Hinged at the back, this lid closes a kettle's 77 mm mouth and houses its latch. Heights are from the rim's top, distances from the mouth's centre. The lid turns on a pin of 2 by 16 mm, 57.5 mm behind the centre and 2 mm up. A steam duct 6.6 mm wide fills the middle of the hinge. A fixed stop 9.8 mm wide, 8 to 14 mm in front of the pin and with its underside 2.2 mm above the pin's axis, must halt the lid at 100 degrees, where it should stay by itself. The handle's cover, 24 mm wide and with its top 9.5 mm up, begins 51.6 mm behind the centre at the top, and its end slopes forward on the way down, 25 degrees from upright; the lid's tongue carries on its shape and ends 0.7 mm short of it. A latch bar 8.6 mm wide and 4.3 mm high slides 3.5 mm backward underneath, pulled by a finger from above. A spring 4 mm thick and 16 mm long, in a window of the bar from 23 to 7 mm in front of the centre, bears on the lid and pushes the bar forward again. A steel cup, 76 mm across and 10 mm deep, closes the underside with screws 27 mm to each side. The open lid may be pushed with 10 N at its front edge. Steam condenses on it and drips into drinking water. No live part touches it. Quantity: 200,000 a year.

Drinking water and steam, with no live part near, suit plain polypropylene, but the goosenecks need glass fibre in it, as the last sum shows. The lid is injection moulded with walls of about 2 mm; ribs, bosses and guides all point down into one core.

A round dish, 40 mm across, gives the finger room to reach the latch. Ribs guide the bar with 0.3 mm of play, and one of them stops it after 3.5 mm.

Two goosenecks pass on either side of the steam duct to the pin. Each has a spoke that hangs down when the lid is shut and lies level under the stop at 100 degrees. A ridge on each snaps 0.2 mm past the stop and holds the lid open.

The 10 N push puts 76 N on the stop, 38 N on each gooseneck. In plain polypropylene I would expect a slight set in the inner corners when cold; steam-hot they would yield at about half the load, and the lid would miss the 10 N by half. Each neck, 3.9 by 5.9 mm, bends under 494 N mm, which makes 26 MPa on the inside of its curve. So the lid is moulded in a food-contact polypropylene with 30% of coupled glass fibre, which keeps about 40 MPa at 100 °C, 1.5 times that stress, and the inner corner where each neck meets its spoke is rounded by 0.5 mm. This still needs a test, steam-hot. The fibre also makes the necks about four times as stiff, so the ridges snap harder past the stop; the test must show that they bear it.

The model, in FreeCAD:

```python
"""Lid."""

import FreeCAD as App
import Part
from FreeCAD import Vector
from math import atan, copysign, cos, pi, radians, sin, sqrt, tan

WALL = 2
PLAY = 0.3
DRAFT = 0.6
TAPPER = 2.9
PILOT = 2.3
RIM_Z = 172
HALF = 12
SEAM = [(40, 171.7), (50, 171.5), (60, 170.2), (70.3, 166), (79.3, 159.6), (87.5, 149.8), (93.8, 136.4), (98.5, 119), (100.9, 99), (101.5, 81), (101.6, 55)]
CROWN = (10.3, 10, 9.3, 8.7, 8, 7.4, 7, 6.8, 6.7, 6.7, 6.7)  # the height of the handle's cover over each point of its seam with the handle
TONGUE_END = Vector(50.8, 0, 181.5)
TONGUE_LEAN = 25
LID_R, CREASE_R, DOME = 41.3, 36, 3.8
TOP = App.Placement(Vector(-2.5, 0, 8.1), App.Rotation(Vector(0, 1, 0), -5.5))
DISH_R = 20
DISH_DEPTH = 12.5
PAD_X = 2.5
PAD_HOLLOW = 60
LINER_R = 38.1
LINER_DEPTH = 10
LINER_T = 0.4
LID_SCREW_Y = 27
SLIDE_Z = LINER_T - LINER_DEPTH
BAR_W = 8.6
BAR_H = 4.3
NOSE_Z = (-7.7, -3.7)
SPRING_X = -23
SPRING_L = 16
POST_L = 2.5
LAP = 1  # the rib over the spring already covers the slider at rest, so their edges never meet
RIBS = [(-17, (-BAR_W / 2 - 1.05, BAR_W / 2 + 1.05), 26, 1.5, SLIDE_Z + PLAY),  # x, y, length, width, lower edge
        (SPRING_X + SPRING_L / 2, (0,), SPRING_L + 2 * LAP, 1.5, SLIDE_Z + BAR_H + PLAY),
        (SPRING_X + SPRING_L + POST_L / 2, (0,), POST_L, 3.6, SLIDE_Z + PLAY),
        (-37.5, (0,), 2.4, BAR_W + 0.2, NOSE_Z[1] + PLAY)]  # the last one shuts the steel cup's notch above the latch's nose
HINGE = Vector(57.5, 0, 174)
PIN_HOLE = 2.2
KNUCKLE_R = 2.2
OPEN = 100
ARM_R, ARM_T, SPOKE_R, SPOKE_BACK = 9.8, 5.9, 13.2, (4.8, -8.6)  # two goosenecks, from the hinge
ARM = [(5.35, -17), (9.2, -17), (9.2, 3.2), (5.1, 6.3)]  # y and z
SPOKE = [(3.7, -17), (7.2, -17), (7.2, 3), (3.5, 3)]
STOP_W = 9.8
DETENT_X, DETENT_R, DETENT = -4, 0.9, 0.2  # a ridge on each gooseneck snaps over the stop by this much

SLOPE = tan(radians(DRAFT))
HALF_TURN = App.Placement(Vector(0, 0, 0), App.Rotation(Vector(0, 0, 1), 180))


def placed(shape, place):
    shape.Placement = place * shape.Placement
    return shape


def unified(shape):
    """Merge the faces, and the edges, that carry on one another."""
    tool = Part.ShapeUpgrade.UnifySameDomain(shape, True, True, True)
    tool.allowInternalEdges(False)
    tool.build()
    return tool.shape()


def outline(points):
    """A closed polygon."""
    return Part.makePolygon([*points, points[0]])


def nearest_edge(shape, point):
    return min(shape.Edges, key=lambda e: (e.CenterOfMass - point).Length)


def pilot(y, depth, d=PILOT + 0.1):
    """A cored hole that runs up from the foot of a screw boss."""
    return Part.makeCone(d / 2, d / 2 - depth * SLOPE, depth, Vector(0, y, SLIDE_Z))


def behind_tongue():
    lean = App.Placement(TONGUE_END, App.Rotation(Vector(0, 1, 0), 90 + TONGUE_LEAN))
    block = placed(Part.makeBox(400, 200, 300, Vector(-200, -100, 0)), lean)
    round_hinge = Part.makeCylinder(ARM_R, 60, HINGE - Vector(0, 30, 0), Vector(0, 1, 0))
    return block.fuse(round_hinge).translated(Vector(0, 0, -RIM_Z))


def oval(high, inset):
    """The section of the lid's tongue, fuller than an ellipse, which carries on that of the handle's cover; the cover's seam is at y = 0."""
    full = lambda v: copysign(abs(v) ** 0.78, v)
    turns = [pi * (k + 0.5) / 10 for k in range(20)]
    return [((HALF + 0.05 - inset) * full(sin(a)), -1.5 - (high + 1.5 - inset) * full(cos(a))) for a in turns]


DOME_R = (CREASE_R**2 + DOME**2) / (2 * DOME)
BOWL_R = (DISH_R**2 + DISH_DEPTH**2) / (2 * DISH_DEPTH)
DISH_Z = DOME - DOME_R + sqrt(DOME_R**2 - DISH_R**2)


def dish(grow=0):
    place = TOP * App.Placement(Vector(0, 0, DISH_Z - DISH_DEPTH + BOWL_R), App.Rotation())
    return placed(Part.makeSphere(BOWL_R + grow), place)


def before_pad(off):
    """All that lies in front of the slider's hollow finger face, moved by off."""
    place = App.Placement(Vector(PAD_X - PAD_HOLLOW, 0, 3), App.Rotation(Vector(0, 1, 0), 1.5)) * HALF_TURN
    return placed(Part.makeCylinder(PAD_HOLLOW + off, 50, Vector(0, 0, -25)), place)


def lid_form(inset):
    """Skirt, leaning dome and tongue as one solid, inset from their outside."""
    r, crease = LID_R - 1.5 * inset, CREASE_R - 0.4 * inset
    half_turn = App.Rotation(Vector(0, 0, 1), 180)
    top = TOP * App.Placement(Vector(0, 0, -inset), half_turn)
    sections = [
        placed(Part.Wire(Part.makeCircle(radius)), place)
        for place, radius in (
            (HALF_TURN, r),
            (App.Placement(Vector(0, 0, 1.4 - 0.3 * inset), half_turn), r - 0.1),
            (top, crease),
        )
    ]
    skirt = Part.makeLoft(sections, True, True)

    dome_r, half = (crease**2 + DOME**2) / (2 * DOME), atan(DOME / crease)
    centre, peak, rim = Vector(0, 0, 0), Vector(0, 0, DOME), Vector(crease, 0, 0)
    middle = Vector(dome_r * sin(half), 0, DOME - dome_r + dome_r * cos(half))
    profile = Part.Wire([
        Part.Arc(peak, middle, rim).toShape(),
        Part.makeLine(rim, centre),
        Part.makeLine(centre, peak),
    ])
    dome = placed(Part.Face(profile).revolve(centre, Vector(0, 0, 1), 360), top)

    section = Part.BSplineCurve()
    section.interpolate(
        Points=[Vector(22, y, SEAM[1][1] - RIM_Z + z) for y, z in oval(CROWN[1] + 0.1, inset)],
        PeriodicFlag=True,
        Parameters=[float(k) for k in range(21)],
    )
    tongue = (
        Part.Face(Part.Wire(section.toShape()))
        .extrude(Vector(32, 0, 0))
        .common(Part.makeBox(200, 200, 100, Vector(-100, -100, 0)))
    )

    form = unified(unified(skirt.fuse(dome)).fuse(unified(tongue)))
    if not inset:
        # where the tongue leaves the slope of the lid, then the crease round the dome
        form = form.makeFillet(2.5, [nearest_edge(form, Vector(37, 0, 6))])
        form = form.makeFillet(1.5, [e for e in form.Edges if abs(e.Length - 2 * pi * crease) < 1])
    return form


def hinge_arms():
    """Two goosenecks from the tongue, one each side of the steam duct; at the open stop their spokes stand level."""
    back, low = SPOKE_BACK[0], -2 * ARM_R

    def disc(radius):
        return Part.makeCylinder(radius, HALF, Vector(0, 0, 0), Vector(0, 1, 0))

    neck = (
        disc(ARM_R + ARM_T)
        .fuse(Part.makeBox(-low, HALF, ARM_R, Vector(low, 0, RIM_Z - HINGE.z)))
        .cut(disc(ARM_R))
    )
    ridge = Part.makeCylinder(DETENT_R, -low, Vector(DETENT_X, STOP_W / 2 - DETENT + DETENT_R, low))
    arms = (
        Part.Face(outline([Vector(back, y, z) for y, z in ARM]))
        .extrude(Vector(LINER_R + 0.5 - HINGE.x - back, 0, 0))
        .fuse(ridge)
        .common(unified(neck))
    )

    a = radians(OPEN)
    lead = [(x * cos(a) - KNUCKLE_R * sin(a), x * sin(a) + KNUCKLE_R * cos(a)) for x in (0, low)]
    side = [*lead, (back, low), SPOKE_BACK, (KNUCKLE_R - 0.2, 0.6)]
    knuckle = Part.makeCylinder(KNUCKLE_R, HALF, Vector(0, HALF, 0), Vector(0, -1, 0))
    spoke = (
        Part.Face(outline([Vector(x, 0, z) for x, z in side]))
        .extrude(Vector(0, HALF, 0))
        .common(disc(SPOKE_R))
        .fuse(knuckle)
        .cut(disc(PIN_HOLE / 2))
        .common(Part.Face(outline([Vector(-ARM_R, y, z) for y, z in SPOKE])).extrude(Vector(2 * ARM_R, 0, 0)))
    )
    # the inner corner, where the neck's curve meets the spoke beside the stop
    necks = unified(unified(arms).fuse(unified(spoke)))
    necks = necks.makeFillet(0.5, [nearest_edge(necks, Vector(-0.5, 6.2, -9.8))])
    both = necks.fuse(necks.mirror(Vector(0, 0, 0), Vector(0, 1, 0)))
    return both.translated(Vector(HINGE.x, 0, HINGE.z - RIM_Z))


# the skirt runs on under the tongue and shuts it off from the steam
dam_section = [(LINER_R + 0.1, 0), (LID_R - 1.2, 0), (LID_R - 1, 15), (LINER_R - 0.1, 15)]
dam = (
    Part.Face(outline([Vector(-r, 0, z) for r, z in dam_section]))
    .revolve(Vector(0, 0, 0), Vector(0, 0, 1), 360)
    .common(Part.makeBox(50, 2 * HALF - 2, 30, Vector(0, 1 - HALF, -15)))
)

# the slider's guides and stops, the spring's seat and the screw bosses
inside = dish(1.8).common(before_pad(-PLAY))
for x, ys, length, width, z in RIBS:
    for y in ys:
        ends = []
        for height, grow in ((0, 0), (25, 50 * SLOPE)):
            dx, dy = (length + grow) / 2, (width + grow) / 2
            ends.append(outline([
                Vector(x - dx, y - dy, z + height),
                Vector(x + dx, y - dy, z + height),
                Vector(x + dx, y + dy, z + height),
                Vector(x - dx, y + dy, z + height),
            ]))
        inside = inside.fuse(Part.makeLoft(ends, True, True))
for y in (-LID_SCREW_Y, LID_SCREW_Y):
    inside = inside.fuse(Part.makeCone(TAPPER, TAPPER + 25 * SLOPE, 25, Vector(0, y, SLIDE_Z)))
inside = inside.common(lid_form(1).fuse(Part.makeCylinder(38, 15, Vector(0, 0, -15))))
for y in (-LID_SCREW_Y, LID_SCREW_Y):
    inside = inside.cut(pilot(y, 17))

# bead round the dish
bead = placed(
    Part.makeTorus(DISH_R + 0.7, 1.2),
    TOP * App.Placement(Vector(0, 0, DISH_Z - 0.7), App.Rotation()),
)

lid = (
    lid_form(0)
    .cut(lid_form(WALL).cut(dam))
    .cut(behind_tongue())
    .fuse(unified(inside))
    .cut(dish())
    .fuse(bead)
    .fuse(hinge_arms())
)

result = unified(lid)
Part.show(result)
```
